- Keeps the air at the top of a coolant tank out of the stream below it, yet lets bubbles rise and fresh coolant run down.
- Tank inside: 64 mm wide, 134 mm high and 285 mm long, with 1.5 mm corner radii, in stainless 316. The ends are open until this part is in.
- Heights from the tank's inside floor: this part's underside at 88 mm; the return enters one end at 38 mm; two pump outlets leave a side wall, with their top edges at 79 mm.
- Fill inlet, level switch and relief valve are centred at 108 mm or higher.
- Flow 95 l/min of treated water, up to 50 °C and 0.7 bar, equal on both faces.
- Needed: 500 a year.

With the same pressure on both faces, the baffle only has to stay flat and resist the stream. A 2 mm plate of 316 does that. It matches the tank, so it can be welded in and passivated with it.

It measures 63.4 x 284.2 mm, which is 0.3 mm of play a side and 0.4 mm at each end. At the usual ±0.3 mm on the width and ±0.5 mm on the length, a tank may be only 63.7 mm wide inside and 284.5 mm long. A plate with 0.1 mm of play all round would be 0.1 mm too wide and 0.3 mm too long for that one. Laser-cut to ±0.1 mm, this plate enters them all, and once it is centred the gap along the side walls stays within 0.5 mm, which filler rod closes. The corners are rounded by 1 mm.

Under the plate the stream has 64 x 88 mm, so 95 l/min slows to about 0.28 m/s and bubbles get time to rise. They pass through three 8 mm holes on the centre line, 120 mm apart. The outer two lie about 22 mm from the ends, so air has a way up along the whole length. The same holes let the fill run down.

The part is a single laser cut, tumbled to take off the burr.

The model, in OpenSCAD:

```openscad
// Baffle. z = 0 is its underside, 88 mm above the tank's inside floor; y runs along the tank.

$fn = 96;

WELD_PLAY = [0.6, 0.8]; // across and along the tank; lets the plate into the smallest one
BOX_T = 3;
BOX_Y = [115, 400];
TANK_SIZE = [70, 140];
BAFFLE_T = 2;

size = [TANK_SIZE[0] - 2 * BOX_T - WELD_PLAY[0], BOX_Y[1] - BOX_Y[0] - WELD_PLAY[1]];

linear_extrude(BAFFLE_T)
    difference() {
        offset(r = 1) offset(delta = -1) square(size, center = true);
        for (y = [-120, 0, 120])
            translate([0, y]) circle(d = 2 * 4);
    }
```
